A 63 A screw terminal needs the moving clamp that presses the wire up against a fixed copper tongue. Dimensions are in mm from the point where the screw's axis crosses the tongue's underside; the wire enters from the front.

- Tongue: 6.6 wide, 2.28 thick, ending 4.5 in front of the axis.
- Screw: M5 x 0.8. It turns in place with its tip on the tongue and its head 11 above it, so the clamp climbs. Tightening torque is 2.5 N·m.
- Wire: 16 mm² flexible or 25 mm² rigid, up to 6.4 across.
- Entry: a 7 x 7 window in the housing wall, centred 3.45 below the datum. No wire may slip in beneath a raised clamp.
- Pocket: 10.4 wide, 5.6 behind the axis and 4.8 in front, 21 deep. A rib 8.4 below the datum, reaching 1.5 in front of the axis, stops the open clamp.

Four per unit, 800,000 a year.

The tightened screw pulls with about 2.5/(0.2 x 0.005) = 2500 N, so the clamp is a closed ring round tongue and wire. It is stamped and folded from 1.52 mm DC01 steel, then case hardened and zinc plated.

A single wall would hold only 1.52/0.8 = 1.9 turns of thread. Both ends of the strip therefore lap on top, and the thread runs 3.1 mm through them, or 3.9 turns.

Inside, the ring is 7.2 mm wide, 0.3 mm clear of the tongue on each side. Open, it leaves 6.9 mm below the tongue for the 6.4 mm wire. Outside it measures 10.24 mm, so the 10.4 mm pocket keeps it from turning with the screw.

An apron 4.8 mm wide hangs from the front of the floor, 7 mm below its inner face. After the full rise of 6.7 mm it still reaches past the window's lower edge, so a wire can't enter underneath. The ring is cut back beside the apron so that it can be bent down.

CAD program (build123d, mm):

```python
"""Cage. A strip folded round the tongue; both lapped ends carry the thread. Its apron shuts the entry as it rises. z = 0 is the floor."""

from build123d import *

SCREW_D = 5
CAGE_T = 1.52
CAGE_W = 7.2
CAGE_R = 0.8
CAGE_LAP_GAP = 0.06
MOUTH = 6.9
CAGE_BACK = 5.5
CAGE_FRONT = 4.5
LAP_END = 3.1
APRON_W = 4.8
APRON_L = 7
BAR_T = 2.28
CAGE_H, APRON_Y = MOUTH + BAR_T + 0.25, CAGE_FRONT - CAGE_R - CAGE_T
CAGE_TOP, RELIEF_Y = CAGE_H + 2 * CAGE_T + CAGE_LAP_GAP, APRON_Y - 0.4
DOWN = (Align.CENTER, Align.CENTER, Align.MAX)
CUT = Mode.SUBTRACT

a, t, lap = CAGE_W / 2, CAGE_T, CAGE_H + CAGE_T + CAGE_LAP_GAP
inner = [(LAP_END, CAGE_H), (-a, CAGE_H), (-a, 0), (a, 0), (a, lap), (-a - t / 2, lap)]
outer = [(LAP_END, CAGE_H + t), (-a - t, CAGE_H + t), (-a - t, -t), (a + t, -t), (a + t, lap + t), (-a - t / 2, lap + t)]
with BuildPart() as cage:
    with BuildSketch(Plane.XZ.offset(CAGE_BACK)):
        with BuildLine():
            FilletPolyline(*inner, radius=CAGE_R)
            FilletPolyline(*outer, radius=CAGE_R + t)
            Line(inner[0], outer[0])
            Line(inner[-1], outer[-1])
        make_face()
    extrude(amount=CAGE_BACK + CAGE_FRONT, dir=(0, 1, 0))
    with Locations((0, RELIEF_Y, 2 * CAGE_R)):  # relief for the apron's bend
        Box(2 * CAGE_W, CAGE_FRONT, CAGE_H, align=(Align.CENTER, Align.MIN, Align.MAX), mode=CUT)
    with BuildSketch(Plane.YZ):
        with BuildLine():
            FilletPolyline((RELIEF_Y, -t / 2), (CAGE_FRONT - t / 2, -t / 2), (CAGE_FRONT - t / 2, -APRON_L), radius=CAGE_R + t / 2)
        trace(line_width=t)
    extrude(amount=APRON_W / 2, both=True)
    with Locations((0, 0, CAGE_TOP)):
        Cylinder(SCREW_D / 2, 4 * t, align=DOWN, mode=CUT)

result = cage.part
```
